- Lever on the front of a server's drive carrier. Closing it pushes the drive into its connector, which takes up to 60 N, and locks it. Open, it is the grip for pulling the drive out.
- Datum: the pivot, a 4 mm pin across the carrier; y forward, z up.
- Below: a 1 mm steel plate, top at z = -7.25, with a slot 7.6 mm wide from y = -7.5 to 2.65. The lever works against the slot's front edge.
- Above: a sprung catch hangs from z = 56.5 to 54.8, its rear face at y = 5.7. The lever must lift it when closing.
- Behind: ribs at y = 2.6 stop the shut lever.
- Swing: 80 degrees.
- Room: 14 mm across the carrier; nothing beyond y = 12 when shut.
- Finger force: at most 30 N. Flame class V0.
- 16,000 a year

16,000 a year and a shape that is one outline point to moulding, in PC-ABS V0. The mould opens along the pivot, so the outline, with 0.5 degrees of draft, and the straight 4.2 mm pin hole come free without slides.

- **Heel:** 4.5 mm wide and 9.3 mm long from the pivot, through the plate's slot. With 60 N at the plate's lower face, its root sees 60 x 4.6 / 20.9 = 13 MPa.
- **Blade:** 4.5 mm thick and 6.2 mm across, like the heel.
- **Finger lip:** 2 mm proud, 51 mm above the pivot. With the lever nearly shut, the slot's edge bears at most 8.3 mm below the pivot, so closing takes at most 60 x 8.3 / 51 = 10 N before friction.
- **Tip:** a 45 degree ramp lifts the catch. The tip then overlaps the catch's hook by 1.4 mm in height, with 0.2 mm of play.

The part in FreeCAD (millimetres):

```python
"""Carrier lever. The origin lies 7.5 in front of the pivot and 30 above it; y is forward and z up."""

import math

import FreeCAD as App
import Part
from FreeCAD import Vector

DRAFT = 0.5
BEZEL_X = -6
PIVOT = (-7.5, -30)
LEVER_W = 6.2
HEEL = (4.5, 9.3)
CATCH_Z = 26.5
LEVER_X, LEVER_T, HUB_R = BEZEL_X + 0.2, 4.5, 4.3

y, z = PIVOT
pivot = Vector(LEVER_X, y, z)
inset = LEVER_W * math.tan(math.radians(DRAFT))

# The arm is lofted to its drafted outline, which keeps the inner corners sharp
points = [
    (y + 2, z - 2.5), (0, z + 3), (0, 17), (2, 20), (2, 22), (-2, 22), (-2, CATCH_Z - 0.3), (-2.8, CATCH_Z - 0.3),
    (-LEVER_T, CATCH_Z - 2), (-LEVER_T, z + 5), (y + 0.5, z + 3),
]
outline = Part.makePolygon([Vector(LEVER_X, *p) for p in points + points[:1]])
drafted = outline.makeOffset2D(-inset, join=2).Wires[0]
drafted.translate(Vector(LEVER_W, 0, 0))
arm = Part.makeLoft([outline, drafted], True, True)

# The wedge narrows along its y, which is then turned to x
heel = Part.makeWedge(
    -HEEL[0] / 2, 0, -HEEL[1], -HEEL[1] + inset, -HEEL[0] / 2 + inset,
    HEEL[0] / 2, LEVER_W, 0, -inset, HEEL[0] / 2 - inset,
)
heel.rotate(Vector(0, 0, 0), Vector(0, 0, 1), -90)
heel.translate(pivot)

# Turned about y, the hub has its seam inside the heel
hub = Part.makeCone(HUB_R, HUB_R - inset, LEVER_W)
hub.rotate(Vector(0, 0, 0), Vector(0, 1, 0), 90)
hub.translate(pivot)

rivet_hole = Part.makeCylinder(4.2 / 2, 20, pivot - Vector(10, 0, 0), Vector(1, 0, 0))

lever = arm.fuse(heel).fuse(hub).cut(rivet_hole).removeSplitter()

result = lever
Part.show(result)
```
